Fixed axle for two hub-motor wheels, 10,000 a year. Zero is the stator's middle, plus is outward; sizes in mm.

- Bearings 20 x 37 x 9 at 5 to 14 and -33 to -24, the second against a 0.5 shim. Inner rings slide on; shoulders at least 22 across.
- Lip seal on 20, from -37.5 to -33.5.
- Stator carrier, bore 24, from -12 to 1.5, with a 6 x 6 x 12 key (one end square) and a 1.2 circlip. Peak 18 N m.
- Chassis clamp from -43 to the rear: 19 round, flats 17 across, 22 long.
- An 8.5 cable enters the clamped end, sealed in a 12 counterbore by a 12.5 x 8.5 x 4 silicone bush with 8 of potting resin over it. Its power leads exit at -18; a 2 mm sensor lead continues past the front bearing.
- Sensor mount on the outer end, at 14.5: 7 mm pin, two M2 screws 6.2 off the axis.

Worst bending, where the flats begin, is 63 N m. Floors may be wet.

Bending at the start of the flats decides the material. With 17 mm across flats and a 9 mm cable bore the modulus is about 608 mm³, so 63 N m gives 104 MPa. 42CrMo4 yields at several times that, which covers shocks and the notch; the flats end in a 1.5 mm radius.

It is turned, milled and ground, and coated with black zinc flake except on the seats. A 27 mm collar from -23.5 to -12 gives the shim one shoulder and the carrier the other.

The carrier's seat is only 13.5 mm long, so the keyway runs out under the circlip to fit the key. Power leads leave through an 8 mm hole. The sensor lead leaves opposite, through a 5 x 16 mm window, and runs on in a 3 mm groove under the bearing.

The model, in CadQuery:

```python
"""Medium axle."""

import cadquery as cq

PRESS = 0.02  # interference, a side
SLIDING = 0.007  # a side: the inner rings stand still under the load, and slide on the axle (g6)
M2_D, M2_DRILL, M2_THREAD, M2_DEPTH = 2, 1.6, 4.5, 6
SHAFT_D, BEARING_W, COLLAR_D, SEAT_D, END_D, FLATS = 20, 9, 27, 24, 19, 17  # deep groove ball bearing 61904-2RS, 20 x 37 x 9
KEY_W, KEY_DEPTH, KEY_L = 6, 3.5, 12
CLIP_D, CLIP_GROOVE_W = 22.9, 1.3
SEAL_T, SEAL_GAP, SEAL_LIP = 4, 0.5, 1.5
SHIM_T = 0.5  # picked from 0.3 to 0.7 at assembly, for 0.1 of end play at most
CLIP_LAND = 2.2  # beyond the circlip's groove
END_CHAMFER, RUN_OUT = 0.8, 1.5  # of the axle's ends; radius at the root of its flats
CABLE_BORE, CABLE_HOLE = 9, 8
ENTRY_D, CABLE_SEAL_L, POTTING_L = 12, 4, 8  # counterbore in the axle's end: the seal stops on its floor, and dams the resin
WINDOW_W, WINDOW_L, GROOVE_W, GROOVE_FLOOR = 5, 16, 3, 7  # the encoder lead's way under carrier and bearing
PIN_D, PIN_L, SCREW_R = 7, 6, 6.2  # disc and board pass through the front bearing

# z = 0 at the middle of the stack. SEAT, BEARING: where the carrier's and the front bearing's seats begin.
STACK, SEAT, BEARING, TAIL = 26, -12, 5, 26

leads = -STACK / 2 - 5
rear = leads - 6
boss = rear - BEARING_W - SEAL_GAP - SEAL_T - SEAL_LIP
clip = BEARING - CLIP_LAND - CLIP_GROOVE_W
shoulder = rear + SHIM_T
end = boss - TAIL
tip = BEARING + BEARING_W + 0.5

# Places along the axle of its flats, key, bores and wire ways.
run_out = KEY_W / 2  # beyond a key's square end, the keyway runs out under the circlip
flats_to = boss - 2.5
entry_to = end + POTTING_L + CABLE_SEAL_L
bore_to = leads + 5
key, keyway = (SEAT + clip + run_out) / 2, KEY_L + run_out
window = leads - 4 + WINDOW_L / 2

# From the cable's end to the other.
journal, collar, seat, land, end_r = SHAFT_D / 2 - SLIDING, COLLAR_D / 2, SEAT_D / 2 + PRESS, SEAT_D / 2 - 0.1, END_D / 2
profile = [
    (end_r - END_CHAMFER, end), (end_r, end + END_CHAMFER), (end_r, boss - 2.3), (journal, boss - 1),
    (journal, shoulder), (collar - 0.3, shoulder), (collar, shoulder + 0.3), (collar, SEAT - 0.3), (collar - 0.3, SEAT), (seat, SEAT),
    (seat, clip - 1), (land, clip - 0.5), (land, BEARING - 0.3), (land - 0.3, BEARING), (journal, BEARING),
    (journal, tip - END_CHAMFER), (journal - END_CHAMFER, tip),
]
pin, bore, entry = PIN_D / 2, CABLE_BORE / 2, ENTRY_D / 2
centre = [(pin + 0.3, tip), (pin, tip - 0.3), (pin, tip - PIN_L - 1), (pin - 0.1, tip - PIN_L - 1),
          (pin - 0.1, tip - PIN_L - 2), (0, tip - PIN_L - 4)]
cable_way = [(0, bore_to + 0.6 * bore), (bore, bore_to), (bore, entry_to), (entry, entry_to), (entry, end + END_CHAMFER), (entry + END_CHAMFER, end)]

axle = cq.Workplane("XZ").polyline([*profile, *centre, *cable_way]).close().revolve(360, (0, 0), (0, 1))
axle = axle.cut(cq.Workplane("XY", origin=(0, 0, clip)).circle(COLLAR_D).circle(CLIP_D / 2).extrude(CLIP_GROOVE_W))

for side in (-1, 1):  # flats for the chassis' clamp block
    flat, out = side * FLATS / 2, side * COLLAR_D
    axle = axle.cut(
        cq.Workplane("YZ")
        .moveTo(flat, end - 1)
        .lineTo(flat, flats_to - RUN_OUT)
        .tangentArcPoint((side * RUN_OUT, RUN_OUT))
        .lineTo(out, flats_to)
        .lineTo(out, end - 1)
        .close()
        .extrude(COLLAR_D, both=True)
    )

axle = axle.cut(
    cq.Workplane("YZ", origin=(KEY_DEPTH - SEAT_D / 2, 0, key)).slot2D(keyway, KEY_W, 90).extrude(-COLLAR_D)
)
# phase and Hall leads leave the bore here
axle = axle.cut(cq.Workplane("YZ", origin=(0, 0, leads)).circle(CABLE_HOLE / 2).extrude(-COLLAR_D))
# the encoder lead leaves here
axle = axle.cut(cq.Workplane("YZ", origin=(0, 0, window)).slot2D(WINDOW_L, WINDOW_W, 90).extrude(COLLAR_D))
axle = axle.cut(
    cq.Workplane("XY", origin=(GROOVE_FLOOR, 0, window)).box(COLLAR_D, GROOVE_W, tip - window, centered=(False, True, False))
)

# A blind tapped hole, from z = 0 down.
r, core_r = M2_D / 2, M2_DRILL / 2
tapped = (
    cq.Workplane("XZ")
    .polyline([(0, 1), (r, 1), (r, -M2_THREAD), (core_r, -M2_THREAD), (core_r, -M2_DEPTH), (0, -M2_DEPTH - 0.6 * core_r)])
    .close()
    .revolve(360, (0, 0), (0, 1))
)
for side in (-1, 1):
    axle = axle.cut(tapped.translate((0, side * SCREW_R, tip)))

result = axle
```
